- Two of these, face to face in the ball plane, keep eight bearing balls evenly spaced.
- Balls: 15.081 mm on a 64.5 mm circle about the bearing's axis.
- The balls are already in place between the rings, so each half must go on from its own side and be joined to the other there.
- Room: between a 55 mm land inside and a 73 mm shoulder outside. On each side a fixed seal starts 9.7 mm from the ball plane.
- It circles at about 190 rpm in lithium grease, up to 80 °C. It carries no shaft load, only the push of balls that run ahead or lag.
- Needed: 100,000 a year.

The number needed pays for press tools, so each half is a waved ring of DC01 sheet, 1.2 mm thick. The ring runs from 57 to 72 mm across, leaving 1 mm to the inner land and 0.5 to the outer shoulder.

The pockets are spherical with 0.25 mm of play round the ball. Their backs reach 9.0 mm from the ball plane, 0.7 short of the seal.

Between pockets lie flats that meet those of the other half. Each has a 2.1 mm hole for a 2 mm rivet. The 2 mm bend beside the pocket leaves 2.07 mm of flat round the hole's centre, enough for a 3.5 mm head. A ninth ball would leave no room for it. The holes are pierced after forming, so the draw cannot pull them out of place.

The part in FreeCAD (millimetres):

```python
"""Cage half."""

import math

import FreeCAD as App
import Part
from FreeCAD import Vector

BALLS, BALL_D, PITCH_D = 8, 15.081, 64.5  # 19/32 inch balls
CAGE_WIDTH, CAGE_SHEET, CAGE_BEND_R, POCKET_PLAY = 7.5, 1.2, 2, 0.25
RIVET_HOLE = 2.1
ORIGIN, UP = Vector(0, 0, 0), Vector(0, 0, 1)

# Both sides of the sheet bend about the same centre
POCKET_REACH = BALL_D / 2 + POCKET_PLAY + CAGE_SHEET + CAGE_BEND_R
BEND_Z = CAGE_SHEET + CAGE_BEND_R
BEND_X = math.sqrt(POCKET_REACH**2 - BEND_Z**2)
BEND_ANGLE = math.degrees(math.asin(BEND_Z / POCKET_REACH))


def arc(centre, radius, start, end):
    """Arc in the XZ plane, between two angles from +x towards +z."""
    points = []
    for angle in (start, (start + end) / 2, end):
        a = math.radians(angle)
        points.append(centre + Vector(radius * math.cos(a), 0, radius * math.sin(a)))
    return Part.Arc(*points).toShape()


def pocket_side(skin):
    """Section of a pocket's inside (skin 0) or its outside (skin of one sheet), from the top down."""
    pocket_r = BALL_D / 2 + POCKET_PLAY + skin
    return [
        arc(ORIGIN, pocket_r, 90, BEND_ANGLE),
        arc(Vector(BEND_X, 0, BEND_Z), CAGE_BEND_R + CAGE_SHEET - skin, 180 + BEND_ANGLE, 270),
    ]


# One pocket, with a narrow flat rim
rim = Part.makePolygon([
    Vector(BEND_X, 0, 0),
    Vector(POCKET_REACH, 0, 0),
    Vector(POCKET_REACH, 0, CAGE_SHEET),
    Vector(BEND_X, 0, CAGE_SHEET),
])
pocket_r = BALL_D / 2 + POCKET_PLAY
top = Part.makeLine(Vector(0, 0, pocket_r + CAGE_SHEET), Vector(0, 0, pocket_r))
section = Part.Wire(pocket_side(0) + rim.Edges + pocket_side(CAGE_SHEET)[::-1] + [top])
pocket = Part.Face(section).revolve(ORIGIN, UP, 360)
pocket.translate(Vector(PITCH_D / 2, 0, 0))

# Flat sheet with the pockets set into it
opening = Part.makeCylinder(POCKET_REACH, CAGE_SHEET, Vector(PITCH_D / 2, 0, 0))
ball_angles = [i * 360 / BALLS for i in range(BALLS)]
sheet = Part.makeCylinder(PITCH_D, CAGE_SHEET)
sheet = sheet.cut([opening.rotated(ORIGIN, UP, a) for a in ball_angles])
sheet = sheet.multiFuse([pocket.rotated(ORIGIN, UP, a) for a in ball_angles]).removeSplitter()

# Ring with the rivet holes, to which the sheet is trimmed
base = Vector(0, 0, -BALL_D)
ring = Part.makeCylinder((PITCH_D + CAGE_WIDTH) / 2, 2 * BALL_D, base)
ring = ring.cut(Part.makeCylinder((PITCH_D - CAGE_WIDTH) / 2, 2 * BALL_D, base))
rivet = Part.makeCylinder(RIVET_HOLE / 2, 2 * BALL_D, base + Vector(PITCH_D / 2, 0, 0))
ring = ring.cut([rivet.rotated(ORIGIN, UP, a + 180 / BALLS) for a in ball_angles])

result = sheet.common(ring).removeSplitter()
Part.show(result)
```
